- Eight of these hold a drone's top plate 45 mm above its deck, with the electronics between.
- Each end takes an M4 × 10 screw, one through the 2 mm deck and one through the 3 mm top plate.
- A 3.8 kg battery is strapped on the top plate. At full thrust without payload it presses down with about 229 N; if only the four middle pillars carry it, each has 57 N.
- Two of the eight also pass through 7.4 mm bores in an antenna mount that slides down over them.
- Outdoors, dry, with constant vibration.
- 4,000 a year.

At 57 N the load hardly matters; the M4 threads and the 7.4 mm bores set the diameter. A 7 mm bar slides through those bores with 0.4 mm of play and leaves 1.5 mm of wall round each thread.

The screws enter by 8 mm at the deck and 7 mm at the top plate. Threads 13 mm deep, in holes drilled to 16 mm, mean that neither can bottom before it clamps. Between the two holes 13 mm of solid bar remains.

The piece is turned from drawn 6061-T6 and faced to 45 mm, since the length sets the gap between the plates. Ends are chamfered by 0.4 mm, which also leads the antenna mount on. It is black anodised with the threads plugged. Round bar without flats needs only turning, drilling and tapping, which suits 4,000 a year.

The model, in FreeCAD:

```python
"""Standoff."""

import FreeCAD as App
import Part
from FreeCAD import Vector

STANDOFF_L = 45
PILLAR_D, PILLAR_THREAD, PILLAR_DRILL, PILLAR_EDGE = 7, 13, 16, 0.4
length = STANDOFF_L

bar = Part.makeCylinder(PILLAR_D / 2, length)
bar = bar.makeChamfer(PILLAR_EDGE, [e for e in bar.Edges if isinstance(e.Curve, Part.Circle)])
for base, direction in (
    (Vector(0, 0, 0), Vector(0, 0, 1)),
    (Vector(0, 0, length), Vector(0, 0, -1)),
):
    bar = bar.cut(Part.makeCylinder(2, PILLAR_THREAD, base, direction))
    bar = bar.cut(Part.makeCylinder(1.65, PILLAR_DRILL, base, direction))

result = bar
Part.show(result)
```
